- Carries the rotor of a robot joint's motor and drives its gear and brake, at 2,670 rpm and up to 0.62 N m.
- Datum: rear face of the rear bearing, z = 0, gear toward +z.
- Two ball bearings, 17 x 26 x 5, at z = 0 to 5 and 31 to 36; inner rings pressed on, shoulders up to Ø19.9.
- Rotor ring: bore 26, z = 10 to 28, bonded.
- Gear cam: bore 15, z = 38.8 to 49.6, with two M3 set screws at z = 47.3, 90° apart.
- Brake disc between z = −19 and −2: bore 15 with one flat, 7 mm from the axis; it must slide. An encoder hub, bore 15, stops on the shaft's end at z = −22 and is held by a set screw on that flat.
- A Ø8 cable tube passes through the middle, almost still. A Ø10 x 5 bush at the rear end steadies it.
- Quantity: 600 a year.

Torque hardly matters here: 0.62 N m gives about 1 MPa in a Ø15 shaft with a 9.5 mm bore. True running decides. Both bearing seats (Ø17.01) and the cam's seat (Ø14.99) are therefore ground in one holding, and C45 takes that finish well.

The 9.5 mm bore leaves 0.75 mm round the cable tube. At the rear it opens to 10 mm for the bush, which leaves 2 mm of steel under the flat.

The diameters step down from the middle to both ends, so every piece slides on from its own side. A collar of Ø28 stops the rotor ring, and shoulders of Ø19.7 stop the bearings.

One long flat at the rear drives the brake disc, lets it slide, and takes the encoder's set screw. Two short flats under the cam's set screws keep their burrs below the ground seat, so the cam can still be drawn off.

CAD program (build123d, mm):

```python
"""Large rotor shaft."""

from build123d import *

EDGE = 0.3  # lead-in on turned corners
SLIP = 0.03  # off a pilot's diameter
SNUG = 0.01  # off the pilots that centre a gear
BOND = 0.04  # play for retaining compound
TIGHT = 0.01  # on bearing seats
O_CORD = 1
BUSH_L = 4
SHAFT_STUB = 3
TUBE_BUSH_L = 5
TUBE_STOP = 1


class Size:
    """One size of joint. Heights run along its axis from the mounting face toward the output"""

    def __init__(self, **sizes):
        self.__dict__.update(sizes)
        self.stack_z = self.winding_z + self.winding
        self.stack_top = self.stack_z + self.stack
        self.front_z = self.stack_top + self.winding + 1  # front rotor bearing
        self.spline_z = self.front_z + self.front_wall
        self.spline_top = self.spline_z + self.spline_w
        self.rim_z = self.spline_z + 3  # end of the motor housing
        self.shaft_top = self.spline_top + self.cam_hub_l
        self.cup_top = self.spline_top + self.cup_l
        self.clamp_z = self.cup_top - self.boss_t - self.clamp_t
        self.clamp_top = self.length - BUSH_L - 0.5
        self.tube_top = self.clamp_top - TUBE_STOP
        self.race_z = self.cup_top + 0.5
        self.race_top = self.race_z + self.race_w
        self.tie_z = self.race_top - self.m
        self.roller_z = self.race_z + self.roller_rise
        self.o_seat_d = self.o_ring + 2.2 * O_CORD
        self.brake_back = -self.pilot_l - self.brake_l
        self.through_spline = self.tie_pcd == self.spline_pcd  # the tie screws clamp the circular spline too


LARGE = Size(
    name="Large", length=82, case_d=63, motor_d=63, m=3, tie_pcd=54, tie_n=12, tie_l=45, mount_pcd=56, mount_depth=11,
    pilot_d=49, pilot_l=2, shield_t=5, spigot_l=1.5, front_wall=7.5, dowel=3, dowel_l=8, lead_r=22.2, lead_d=1.4,
    stator_d=50, stack=14, winding=4, winding_z=8, stator_bore=35, air_gap=0.6, rotor_bore=26, slots=18, poles=20,
    ball_bore=17, ball_d=26, ball_w=5, ball_shoulder=19.9, shaft_d=15, shaft_bore=9.5, tube_d=8, tube_bush_d=10, set_m=3, shim_bore=23,
    spline_d=60, spline_w=6.5, spline_pcd=54, teeth_d=43.2, cup_l=21.4, cam_hub_d=22, cam_hub_l=4.6,
    boss_d=27.2, boss_t=3, boss_bore=11, boss_pcd=19, cup_m=5, cup_screw_l=12, clamp_d=32, clamp_t=3, cup_room=46, o_ring=46.5,
    race_d=60, race_w=13, ring_d=42, roller=3.8, roller_rise=3.6, out_pcd=35, out_m=4, out_n=6, out_turn=30, out_depth=8, dowel_turn=180,
    brake_d=41, brake_l=17, brake_t=1.5, brake_pcd=35, brake_m=2.5, brake_screw_l=16,
    skin_d=69, face=11, bracket_wall=7, root=2, foot=43, foot_t=6, horn=20, stub=40, barrel=82.5, cap_screw=(-11, -15.5), foot_screw_z=-34, foot_screw_turn=60,
    rated=31, peak=49,
)
SHAFT_FLAT = 0.5


def steps(start, *rounds):
    """Corners (radius, z) of a stepped outline that begins at start; each round is (diameter, the z that it reaches)."""
    corners = []
    for d, end in rounds:
        corners += [(d / 2, start), (d / 2, end)]
        start = end
    return corners


def half_section(outside, inside=None, edge=EDGE):
    """The sketch to revolve about Z, with its outer corners chamfered."""
    corners = outside + (inside or [(0, outside[0][1]), (0, outside[-1][1])])[::-1]
    points = []
    for k, corner in enumerate(corners):
        here = Vector(corner)
        back, ahead = Vector(corners[k - 1]) - here, Vector(corners[(k + 1) % len(corners)]) - here
        if edge and here.X > 0 and ahead.cross(back).Z > 0 and min(back.length, ahead.length) > 2.5 * edge:
            points += [here + back.normalized() * edge, here + ahead.normalized() * edge]
        else:
            points.append(here)
    return Plane.XZ * Face(Wire.make_polygon(points))


def block(xs, ys, zs):
    return Solid.make_box(*(abs(b - a) for a, b in (xs, ys, zs)), Plane((min(xs), min(ys), min(zs))))


def shaft_end(size):
    return size.brake_back - SHAFT_STUB


def shaft_seats(size):
    """Diameter, from and to of the seats of both bearings and the wave generator."""
    seat, step = size.ball_bore + TIGHT, size.spline_z + 0.3
    return (seat, -size.pilot_l, size.ball_w), (seat, size.front_z, step), (size.shaft_d - SNUG, step, size.shaft_top)


def shaft_section(size, stock=0):
    """stock is left on the three seats for grinding."""
    rear, front, cam = ((d + 2 * stock, end) for d, _, end in shaft_seats(size))
    end, shoulder = shaft_end(size), size.ball_shoulder - 0.2
    outside = steps(end, (size.shaft_d - SLIP, -size.pilot_l), rear, (shoulder, size.stack_z - 3.5), (size.rotor_bore + 2, size.stack_z - 2),
                    (size.rotor_bore - BOND, size.stack_top + 2), (shoulder, size.front_z), front, cam)
    return half_section(outside, steps(end, (size.tube_bush_d, end + TUBE_BUSH_L + 0.2), (size.shaft_bore, size.shaft_top)))


size = LARGE

flat, across = (size.shaft_d / 2 - SHAFT_FLAT, size.shaft_d), (-size.shaft_d, size.shaft_d)
with BuildPart() as shaft:
    revolve(shaft_section(size), Axis.Z)
    add(block(flat, across, (shaft_end(size), -size.pilot_l - 1)), mode=Mode.SUBTRACT)  # drives the brake disc and the encoder's ring
    for xs, ys in ((flat, across), (across, flat)):  # under the wave generator's set screws
        add(block(xs, ys, (size.spline_top, size.shaft_top)), mode=Mode.SUBTRACT)

result = shaft.part
```
